Ten poles of surface magnets sit on a laminated core in this servo motor's rotor. This is one sheet of the core, of which 1.16 million are needed a year.
- Shaft: seat of 22.04 mm; the bonded core, 58 mm long, is pressed on once as a pack.
- Magnets: ten round the core, each 32° wide and 2.7 mm thick, glued on over an inner radius of 18.53 mm. They need locating sideways while the glue sets.
- The sheets must line up on two pins while they are stacked and baked.
- The magnets' flux stands still in the core.
- The motor starts and stops constantly, so mass far from the axis costs torque.
- Speed up to 6,000 rpm; outline and bore must run true, as the air gap is 0.5 mm.

Steady flux causes little loss, so ordinary 0.5 mm M400-50A is enough, and it needs fewer sheets than a thinner grade. The strip comes with bonding varnish. Bore, holes and outline are cut in one stroke, which keeps them true to each other.

The ring is 37 mm outside, leaving 0.03 mm for glue under the magnets, and 22 mm inside for a press fit of 0.04 mm. Ten keys, 1 mm wide and 1 mm high, stand in the gaps between magnets. Those gaps are 4°, or 1.3 mm, so each key locates its neighbours with little play.

Ten holes of 3 mm lie at a radius of 14.6 mm. Two of them take the stacking pins, and all ten remove about a tenth of the sheet. They sit under the middle of each magnet, where the flux parts to both sides and the core carries least, not between the poles, where it carries most.

The model, in CadQuery:

```python
"""Rotor lamination."""

import cadquery as cq

CORE_D = 37
CORE_BORE = 22
CORE_SHEET = 0.5
POLES = 10
KEY_W = 1
KEY_H = 1
VENT_D = 3
VENT_R = 14.6


def annulus(outer, inner, z=0):
    return cq.Workplane("XY", origin=(0, 0, z)).circle(outer / 2).circle(inner / 2)


key = cq.Sketch().rect(2 * KEY_H, KEY_W).vertices().fillet(0.3).reset()

keys = (
    cq.Workplane("XY")
    .polarArray(CORE_D / 2, 180 / POLES, 360, POLES)
    .placeSketch(key)
    .extrude(CORE_SHEET)
)

vents = (
    cq.Workplane("XY")
    .polarArray(VENT_R, 0, 360, POLES)
    .circle(VENT_D / 2)
    .extrude(CORE_SHEET)
)

lamination = annulus(CORE_D, CORE_BORE).extrude(CORE_SHEET).union(keys).cut(vents)

result = lamination
```
